A light frame of bent stainless tube swings a wafer sensor into a pod. Each of its two legs needs a hub that joins it to the turning spindle, so 600 a year.

The datum is the spindle's axis. The spindle's end is 8 mm in diameter. The leg is a tube of 10 mm diameter with a 1 mm wall, at right angles to the spindle and in line with its axis; its end is 14 mm from that axis. A bearing block's face lies 17 mm inboard of the leg's centre line. The edge of the door that carries the block, and the side of the door's cover, lie nearer, 9.5 mm inboard of that line. In front, a fixed plate stands 18 mm from the axis.

The drive gives 1.2 N m, and in the worst case one hub takes all of it. The sensor must keep its angle for years of half-second swings. Wafers are close by, so the joint must not work loose or shed dust.

Angle matters most here, so both joints are pinned through and do not rely on friction. A 3 mm cross pin goes through hub and spindle, and a second one through hub and tube, 25 mm from the spindle's axis. If one hub carries the full 1.2 N m, the spindle's pin sees 1.2 / 0.008 = 150 N at each side, about 21 MPa in shear.

The body is a small milled block of 6061-T6, 14 x 16 mm and 44 mm long, anodised. It stays 10 mm clear of the bearing block and 2.5 mm clear of the door and its cover. An 8 mm bore takes the spindle. A 10.1 mm socket takes 22 mm of the tube, more than twice its diameter, so the leg stands straight before it is pinned. The tube's end rests on the socket's floor, which sets the frame's height. The lower corners have a 6 mm radius.

The model, in CadQuery:

```python
"""Mapper hub."""

import cadquery as cq

PRESS = 0.02
SMALL_BEARING_BORE = 8
CROSS_PIN = 3
HOOP_D = 10
HOOP_START = 14
HUB_W, HUB_T, HUB_H, HUB_PIN_Z, HUB_SOCKET = 14, 16, 36, 25, HOOP_D + 0.1

HUB_PINS = [(0, 0), (0, HUB_PIN_Z)]

body = (
    cq.Workplane("XY", origin=(0, 0, -HUB_T / 2))
    .box(HUB_W, HUB_T, HUB_H + HUB_T / 2, centered=(True, True, False))
    .edges("|X and <Z")
    .fillet(6)
)
bore = cq.Workplane("YZ").circle(SMALL_BEARING_BORE / 2).extrude(HUB_W / 2, both=True)
socket = (
    cq.Workplane("XY", origin=(0, 0, HOOP_START))
    .circle(HUB_SOCKET / 2)
    .extrude(HUB_H - HOOP_START)
)
pins = (
    cq.Workplane("XZ")
    .pushPoints(HUB_PINS)
    .circle((CROSS_PIN - PRESS) / 2)
    .extrude(HUB_T / 2, both=True)
)

result = body.cut(bore).cut(socket).cut(pins)
```
